Where two links of a robot wrist turn against each other, a silicone lip keeps dust and splashes out. Rubbing directly, it would drag and wear. We want a ring between the lip and the turning face.

Both links are 84 mm across outside. The standing one ends in a collar 81 mm across, 0.5 mm short of the turning face, which is machined aluminium. The silicone lip surrounds the collar, covers about 82 to 84 mm across, and when free also ends 0.5 mm short of that face. It seals well when pressed back by 0.4 to 0.6 mm.

The joint turns at up to 360°/s, both ways, without grease. There are three such places in an arm, so 1,800 rings a year.

Sliding is slow, 2π × 0.041 = 0.26 m/s, but dry, and the only load is the soft lip. Acetal runs dry on aluminium with little friction, so it takes the rubbing instead of the silicone.

The thickness sets the seal. A 1 mm ring in a 0.5 mm gap presses the lip back by 0.5 mm, the middle of the range asked for. It also overlaps the collar by 0.5 mm, and that keeps the ring centred without a groove.

The bore is 81.4 mm, 0.4 more than the collar, so the ring can settle flat against the turning face. The outside is 84 mm, flush with both links. This leaves a band 1.3 mm wide, still enough to cover the lip. A plain flat ring is laser cut from sheet and needs no mould.

The part in OpenSCAD (millimetres):

```openscad
// Wrist slide ring.

$fn = 192;

ring = 84;
lip = 81;
slide = 1;
slide_play = 0.4;

bore = lip + slide_play;
outside = ring;
eps = 0.01;

module slide_ring() {
    difference() {
        cylinder(d = outside, h = slide);
        translate([0, 0, -eps])
            cylinder(d = bore, h = slide + 2 * eps);
    }
}

slide_ring();
```
